We need the output face of a hollow cycloidal reducer: 100 N m rated, 300 peak, 150 N m tilt, 2 kN along the axis, 500 a year. Zero is the housing's front face; depths run rearward, and angles clockwise as seen from the next link.

- Next link, against a face at -4: 44 H7 pilot; eight M5 on 76 mm at 22.5° + 45° steps; two M6 on 64 mm at 0° and 180°; 4 H7 dowel on 66 mm at 225°.
- Main bearing: bore 88.9, from 3 to 9.35. Its outer race, 101.6 across, stands still.
- Ring pins behind it reach in to 88 mm diameter.
- Shaft bearing 40 × 52 × 7, from 4 to 11. Its load turns with the shaft.
- The shaft's front end, at 4, is bored 34.6 down to 21.5. Cables run through the middle; keep grease from them.
- Eight 7 mm pins on 69 mm, front ends at 8, each clamped by an M4 screw reaching to 2.5. Their angle is yours.
- Discs start at 12.5.

Link, bearings and pins all meet here, so their seats must be true to each other. I turn the flange from heat-treated 42CrMo4 bar, and grind the bearing hub and the pin seats in one holding.

The hub is 88.915 mm, 0.015 tight in the turning race. Behind it the neck drops to 87.4 mm and clears the ring pins by 0.3. The shaft bearing's seat is 51.975 mm, tight because the load turns against the outer ring.

The pins stand on floors at 8 in seats of 6.985 mm, with M4 threads below. I set them at 33° + 45° steps, which leaves over 2 mm of steel between those threads and the link's own holes.

A 34 mm nose reaches 15.5 mm into the shaft with 0.3 mm of gap all round. It hinders grease on its way to the cables, and nothing rubs. The back face, at 12.3, leaves the discs 0.2.

The part in build123d (millimetres):

```python
"""Output flange."""

from math import cos, radians, sin, tan
from build123d import *

EDGE = 0.5  # chamfer of outer edges and of seats
LEAD_IN = 0.3  # chamfer of rings, tracks and holes that other pieces slide into
BREAK = 0.2  # chamfer of fine edges
ROOT, SEAT_ROOT = 0.5, 0.3  # radius in loaded or hardened corners, and in those that a ring or roller stands in
END_PLAY = 0.2  # at each end of discs and sleeves, and of the shaft in all
RELIEF = 0.5  # how far a face stands back from the turning ring of a bearing
PUSH, TIGHT = 0.005, 0.015  # play of a ground push fit, and interference of a ground press fit
DRILL_POINT = 118
PITCH = {3: 0.5, 4: 0.7, 5: 0.8, 6: 1.0}  # ISO metric coarse threads
MOUTH_Z = 3
DISC_T, DISC_GAP, MID_Z = 7, 1, 20
CAM_Z = (MID_Z - DISC_GAP / 2 - DISC_T, MID_Z + DISC_GAP / 2 + DISC_T)  # outer faces of discs and eccentrics
FLANGE_BACK_Z, CARRIER_Z = CAM_Z[0] - END_PLAY, CAM_Z[1] + END_PLAY
MAIN_BORE_D = 88.9
MAIN_W = 6.35
HUB_D = MAIN_BORE_D + TIGHT
SHIM = 0.5
MAIN_SEAT_Z = (MOUTH_Z + MAIN_W, CARRIER_Z - SHIM)  # the housing's shoulders
FLANGE_D, FLANGE_Z, FLANGE_EDGE = 94, -4, 0.8
RECESS_D, RECESS_Z = 44, 2  # H7 pilot for the next link
BORE_D, BORE_Z, BORE_EDGE = 31, 13, 0.7
THROAT_D, NOSE_Z = 30, 19.5
NOSE_D = 34  # runs in the shaft's mouth as a gap seal
NECK_D = 87.4  # behind the hub, clear of the ring pins
BOLT_PCD, BOLTS, BOLT_M = 76, 8, 5
BOLT_PHASE = 180 / BOLTS
JACK_PCD, JACKS, JACK_M = 64, 2, 6
DOWEL_PCD, DOWEL_ANGLE, DOWEL_D = 66, 225, 4  # H7, for an ISO 8734 dowel
BOLT_L, JACK_L, DOWEL_L = 8, 8, 6  # depths
POST_PCD, POSTS, POST_PHASE = 69, 8, 33  # between the flange's own holes
POST_D = 7
POST_Z = (8, 30.5)
POST_SEAT_D = (POST_D - TIGHT, POST_D + PUSH)
CARRIER_M = 4
CARRIER_THREAD_L = 7
BEARING_D = 52
BEARING_W = 7
BEARING_Z = (4, 34)
SEAT_D = BEARING_D - 0.025
SEAT_Z, SEAT_STOP_D = (BEARING_Z[0], BEARING_Z[1] + BEARING_W), 48  # shoulders of the two seats


def polar(r, angle):
    return r * cos(radians(angle)), r * sin(radians(angle))


def circle_of(pcd, count, phase=0):
    return [polar(pcd / 2, phase + k * 360 / count) for k in range(count)]


def drilled_depth(m, length):
    """Full-diameter depth of the tap drill under a blind thread."""
    return length + 2.5 * PITCH[m]


def stepped_hole(d, length, drill_d, drill_l, sink_d, point=DRILL_POINT):
    """Cutter for a tapped or reamed hole, with its chamfer and the drill's point; it runs from z = 0 toward +z."""
    tip = drill_l + drill_d / 2 / tan(radians(point / 2))
    with BuildPart(mode=Mode.PRIVATE) as hole:
        with BuildSketch(Plane.XZ):
            Polygon((0, 0), (sink_d / 2, 0), (d / 2, (sink_d - d) / 2), (d / 2, length), (drill_d / 2, length), (drill_d / 2, drill_l), (0, tip), align=None)
        revolve(axis=Axis.Z)
    return hole.part


def tapped_hole(m, length, point=DRILL_POINT):
    return stepped_hole(m, length, m - PITCH[m], drilled_depth(m, length), m + PITCH[m], point)


def reamed_hole(d, length):
    return stepped_hole(d, length, round(d - 0.2, 1), length + 1, d + 2 * LEAD_IN)


def rims(builder, d, depths):
    """The circular edges of diameter d that lie at these depths."""
    circles = builder.edges().filter_by(GeomType.CIRCLE)
    return circles.filter_by(lambda e: abs(2 * e.radius - d) < 1e-4 and any(abs(e.center().Z - z) < 1e-4 for z in depths))


def at_depth(z, points, flip=False):
    return [Location((x, y, z), (180 * flip, 0, 0)) for x, y in points]


BOLT_AT = circle_of(BOLT_PCD, BOLTS, BOLT_PHASE)
JACK_AT = circle_of(JACK_PCD, JACKS)
DOWEL_AT = circle_of(DOWEL_PCD, 1, DOWEL_ANGLE)
POST_AT = circle_of(POST_PCD, POSTS, POST_PHASE)

outside, recess, bore, throat, nose = (d / 2 for d in (FLANGE_D, RECESS_D, BORE_D, THROAT_D, NOSE_D))
stop, seat, neck, hub = (d / 2 for d in (SEAT_STOP_D, SEAT_D, NECK_D, HUB_D))
floor_z, neck_z = SEAT_Z[0] - RELIEF, MAIN_SEAT_Z[0]
bolt, jack, dowel = tapped_hole(BOLT_M, BOLT_L), tapped_hole(JACK_M, JACK_L), reamed_hole(DOWEL_D, DOWEL_L)
screw = tapped_hole(CARRIER_M, CARRIER_THREAD_L)
with BuildPart() as flange:
    with BuildSketch(Plane.XZ):
        Polygon(
            (outside, FLANGE_Z + FLANGE_EDGE), (outside - FLANGE_EDGE, FLANGE_Z), (recess + EDGE, FLANGE_Z), (recess, FLANGE_Z + EDGE),
            (recess, RECESS_Z), (bore + BORE_EDGE, RECESS_Z), (bore, RECESS_Z + BORE_EDGE), (bore, BORE_Z),
            (throat + BREAK, BORE_Z), (throat, BORE_Z + BREAK), (throat, NOSE_Z), (nose - EDGE, NOSE_Z), (nose, NOSE_Z - EDGE),
            (nose, floor_z), (stop, floor_z), (stop, SEAT_Z[0]), (seat, SEAT_Z[0]), (seat, FLANGE_BACK_Z - EDGE), (seat + EDGE, FLANGE_BACK_Z),
            (neck - EDGE, FLANGE_BACK_Z), (neck, FLANGE_BACK_Z - EDGE), (neck, neck_z), (hub, neck_z - hub + neck),
            (hub, MOUTH_Z), (outside, MOUTH_Z), align=None)
    revolve(axis=Axis.Z)
    fillet(rims(flange, RECESS_D, [RECESS_Z]), ROOT)
    fillet(rims(flange, SEAT_D, SEAT_Z) + rims(flange, NOSE_D, [floor_z]) + rims(flange, HUB_D, [MOUTH_Z]), SEAT_ROOT)
    for cutter, points in ((bolt, BOLT_AT), (jack, JACK_AT), (dowel, DOWEL_AT)):
        with Locations(*at_depth(FLANGE_Z, points)):
            add(cutter, mode=Mode.SUBTRACT)
    # Seats of the output pins, and under them the carrier screws' threads
    with Locations(*at_depth(FLANGE_BACK_Z, POST_AT)):
        CounterSinkHole(POST_SEAT_D[0] / 2, POST_D / 2 + LEAD_IN, FLANGE_BACK_Z - POST_Z[0], counter_sink_angle=90)
    with Locations(*at_depth(POST_Z[0], POST_AT, flip=True)):
        add(screw, mode=Mode.SUBTRACT)

result = flange.part
```
